Bare mains leads on a power supply's circuit board reach down to z = 5.6, close above an earthed steel floor, and this part insulates them from the floor and from the near wall. The datum is the case's front lower near corner, with x back, y across and z up. The floor's inner face is at z = 0.8, and the walls' inner faces are at y = 0.8 and 72.7. Mains parts stand between x = 35 and 150. Standoffs 4.2 mm across rise at (36, 7.5), (36, 66) and (111.5, 39.5); two more stand at x = 179. A latch is riveted to the near wall up to x = 34, between z = 9 and 26. Six 1 mm low-voltage leads run along that wall at z = 33–36 and must be kept from the mains parts between x = 42 and 138. Another film hangs under the cover at z = 37.5. The inside may reach 70 °C; 60,000 a year.

One sheet of flame-retardant polycarbonate film, 0.4 mm thick, covers both faces, so there is no open seam in the corner below the leads. It is cut on a steel-rule die and folded hot, which keeps the folds in place.

The floor part runs from x = 31 to 168, past the mains parts at both ends, and stops short of the rear standoffs. Three 5 mm holes pass the others with 0.4 mm all round.

The near side stands against the wall up to z = 27. Between x = 42 and 138 it goes on upward and leans in by 30°, to y = 6.6 just below the cover's film. The space behind it is a duct for the six leads, with no extra clips.

At the front, the wall part is cut away above z = 8 as far as x = 35, which clears the latch's root.

CAD program (OpenSCAD, mm):

```openscad
// Liner.

$fn = 96;
eps = 0.01;

WIDTH = 73.5;
HEIGHT = 39;
SHEET = 0.8;
BEND = 0.8;
CORNER = SHEET + BEND;
RELIEF = 1;
CEILING = HEIGHT - SHEET;
HOOK_PLAY = 0.3;
RECESS_DEPTH = 0.3;
LEAF_Z = 17.5;
LEAF_ROOT_W = 17;
LEAF_END = 34;
MIDDLE_MOUNT = [111.5, 39.5]; // the standoff among the mains parts
MOUNTS = concat([for (x = [36, 179], y = [7.5, WIDTH - 7.5]) [x, y]], [MIDDLE_MOUNT]);
LINER = 0.4;
LINER_X = [31, 168];
LINER_H = 27;
LINER_HOLE = 5;
TOP_LINER_Z = CEILING - RECESS_DEPTH - LINER;
DUCT_X = [42, 138];
DUCT_Y = 6.6;

near = SHEET + LINER / 2;
floor = near;

function polar(radius, angle) = radius * [cos(angle), sin(angle)];

// A box between two x, two y and two z.
module block(x, y, z) {
    translate([x[0], y[0], z[0]])
        cube([x[1] - x[0], y[1] - y[0], z[1] - z[0]]);
}

// Bent sheet that runs along x over span; points is the middle line of its section, with left turns.
module bent(span, points, t, r) {
    last = len(points) - 1;
    middle = r + t / 2;
    ways = [for (i = [1:last])
        atan2(points[i].y - points[i - 1].y, points[i].x - points[i - 1].x)];

    // One face of the sheet, with the given radius at its bends.
    function side(radius) = concat(
        [points[0] + polar(radius - middle, ways[0] - 90)],
        [for (i = [1:last - 1])
            let (
                turn = ways[i] - ways[i - 1],
                centre = points[i] + polar(middle / cos(turn / 2), ways[i - 1] + turn / 2 + 90),
                steps = ceil($fn * turn / 360)
            )
            for (k = [0:steps])
                centre + polar(radius, ways[i - 1] - 90 + turn * k / steps)],
        [points[last] + polar(radius - middle, ways[last - 1] - 90)]
    );

    outer = side(r + t);
    inner = side(r);
    translate([span[0], 0, 0])
        rotate([90, 0, 90])
            linear_extrude(height = span[1] - span[0])
                polygon(concat(outer, [for (i = [len(inner) - 1:-1:0]) inner[i]]));
}

module liner() {
    difference() {
        bent(
            LINER_X,
            [[DUCT_Y, TOP_LINER_Z - HOOK_PLAY], [near, LINER_H + 0.5], [near, floor], [WIDTH - CORNER, floor]],
            LINER,
            LINER
        );
        for (ends = [[LINER_X[0] - eps, DUCT_X[0]], [DUCT_X[1], LINER_X[1] + eps]])
            block(ends, [0, WIDTH / 2], [LINER_H, HEIGHT]);
        block([0, LEAF_END + 1], [0, 2 * SHEET], [LEAF_Z - LEAF_ROOT_W / 2 - RELIEF, HEIGHT]);
        for (mount = MOUNTS)
            if (mount.x < LINER_X[1])
                translate([mount.x, mount.y, floor])
                    cylinder(d = LINER_HOLE, h = 2 * LINER, center = true);
    }
}

liner();
```
